- One at each end of a servo motor's rotor. It gives the magnets an end stop and takes the balancing mass.
- Datum: the end face of the rotor's steel core, 37 mm diameter.
- Shaft seat: 22.04 mm, steel. Must hold at 3000 rpm and 100 °C without glue.
- In front, a shaft collar stands 4 mm from the core's face, and the ring fills that gap.
- Magnets: eight, on the core, from 18.5 to 21.5 mm from the axis. Their ends rest on the ring. It must not lead flux from one pole to the next.
- Balancing: up to 2 g mm at each end, at any angle, with putty of 2 g/cm³.
- Stay inside the magnets' 43 mm diameter.
- 60,000 a year.

Steel would short the magnets' ends together, so the ring is brass. Brass also grows less than aluminium: of the 0.07 mm by which the 21.97 mm bore is tight, it loses only about 0.02 mm when hot.

It is turned from hollow bar, 41 mm outside, which backs the magnets over at least 1.5 of their 3 mm and stays 1 mm inside their crowns. The thickness is the 4 mm of the gap. One face has 0.5 mm chamfers.

Eight 3 mm holes on a 33 mm circle take the putty. Each holds 28 mm³, or 0.057 g at 16.5 mm, which is 0.93 g mm. Three neighbours together give 0.93 × (1 + 2 × 0.71) = 2.2 g mm. The holes end 18 mm from the axis, inside the core's 18.5 mm, so the core closes their inner ends.

The part in CadQuery (millimetres):

```python
"""Balance ring. Its holes take balancing putty."""

import cadquery as cq

LEAD_IN = 0.5
POLES = 8
CORE_BORE = 22
BALANCE_D, BALANCE_T, BALANCE_CIRCLE, BALANCE_HOLE = 41, 4, 33, 3
BALANCE_BORE = CORE_BORE - 0.03  # 0.07 tight, of which the brass loses 0.02 when hot


ring = (
    cq.Workplane("XY")
    .circle(BALANCE_D / 2)
    .circle(BALANCE_BORE / 2)
    .extrude(BALANCE_T)
    .faces(">Z")
    .edges()
    .chamfer(LEAD_IN)
    .faces(">Z")
    .workplane()
    .polarArray(BALANCE_CIRCLE / 2, 0, 360, POLES)
    .hole(BALANCE_HOLE)
)

result = ring
```
